Each wheel of a 43 kg rover turns on an axle held at both ends. This part holds the outer bearing and joins it to the rocker's frame. Datum: the axle's axis and the centre plane of the frame bars; outboard is positive.

- Bearing 6302, 15 x 42 x 13, lying from -6 to +7 mm. It goes in from inboard and must be held both ways.
- Two 10 mm square bars of 304 stainless come down from above, 20 mm fore and aft of the axis. Their ends are 19 mm above it, and they are welded on.
- The axle's other bearing is 119.5 mm inboard in the same welded frame; the two must line up.
- The wheel's boss begins at -17 mm.
- Load: about 700 N radial, from a landing on one wheel at 3 g.
- Outdoors, in dust and wet grass.
- Four a year.

Welding to 304 bars settles the material: the same steel, which also needs no paint in wet grass. The hub is a turned ring, 58 mm across and 21 mm long, leaving 8 mm of wall round the 42 mm seat.

A lip 2 mm thick with a 36 mm bore stops the bearing outboard. It stands 3 mm in from the seat; the rounded corner of the bearing's outer ring takes 1 to 1.5 mm of that, which leaves over 1 mm of flat contact. With a 39 mm bore the lip would stand only 1.5 mm in and leave 0.5 mm at best. Bearing tables allow 36.4 mm at most for a 6302. A circlip groove, 44.5 mm across and 1.85 wide, holds it inboard. The ring ends at -12 mm, 5 mm short of the wheel's boss.

Two milled notches, 10.4 mm wide, place the bars before welding. Their floors lie 19 mm above the axis, so at least 3 mm of metal stays between notch and seat.

Weld heat would pull a finished seat out of round and out of line. The bore therefore goes to the welder with stock in it. Seat, lip and groove are cut afterwards, in one clamping with the inner bearing's seat.

The part in build123d (millimetres):

```python
"""Outer hub."""

from functools import cache
from build123d import *

OUTER_BEARING = (15, 42, 13)
BEARING_SEAT = 42
HUB_GROOVE_D = 44.5
HUB_GROOVE_W = 1.85
ARCH_W = 10
OUTER_ARCH_Y = 409
HUB_D, HUB_SHOULDER_D, HUB_SHOULDER_T = 58, 36, 2  # a 6302 allows a shoulder bore of 36.4 at most
SOCKET_X, SOCKET_Z, SOCKET_W, SOCKET_CORNER = 20, 19, ARCH_W + 0.4, 1.5  # where the frame's bars stand in the hub
OUTER_HUB_FROM, OUTER_HUB_TO = -12, 9
HUB_FACE_Y = OUTER_ARCH_Y + OUTER_HUB_TO
OUTER_BEARING_Y = HUB_FACE_Y - HUB_SHOULDER_T - OUTER_BEARING[2]
OUTER_GROOVE_Z = OUTER_BEARING_Y - HUB_GROOVE_W - OUTER_ARCH_Y
Y = Vector(0, 1, 0)
CUT = Mode.SUBTRACT


def rod(d, start, end, mode=Mode.ADD):
    """A cylinder from point to point."""
    way = Vector(end) - Vector(start)
    with Locations(Plane(start, z_dir=way)):
        Cylinder(d / 2, way.length, align=(Align.CENTER, Align.CENTER, Align.MIN), mode=mode)


def disc(d, z0, z1, at=(0, 0), mode=Mode.ADD):
    rod(d, (*at, z0), (*at, z1), mode)


def outline(points, plane=Plane.XY, radius=0):
    """A sketch of a polygon, with its corners rounded."""
    with BuildSketch(plane) as sketch:
        with BuildLine():
            Polyline(*points, close=True)
        make_face()
        if radius:
            fillet(sketch.vertices(), radius)
    return sketch.sketch


def turn(points, mode=Mode.ADD):
    """Revolves a half section (radius, z) about z."""
    revolve(outline(points, Plane.XZ), Axis.Z, mode=mode)


def arch_sockets():
    with BuildSketch(Plane.XZ.offset(-SOCKET_Z)) as sockets:
        with Locations((-SOCKET_X, 0), (SOCKET_X, 0)):
            RectangleRounded(SOCKET_W, SOCKET_W, SOCKET_CORNER)
    extrude(sockets.sketch, HUB_D / 2, dir=Y, mode=CUT)


@cache
def make_outer_hub():
    r, seat, lip = HUB_D / 2, BEARING_SEAT / 2, HUB_SHOULDER_D / 2
    z0, z1 = OUTER_HUB_FROM, OUTER_HUB_TO
    with BuildPart() as hub:
        turn([(seat + 1, z0), (r - 1, z0), (r, z0 + 1), (r, z1 - 1), (r - 1, z1), (lip, z1), (lip, z1 - HUB_SHOULDER_T), (seat, z1 - HUB_SHOULDER_T), (seat, z0 + 1)])
        disc(HUB_GROOVE_D, OUTER_GROOVE_Z, OUTER_GROOVE_Z + HUB_GROOVE_W, mode=CUT)
        arch_sockets()
    return hub.part


result = make_outer_hub()
```
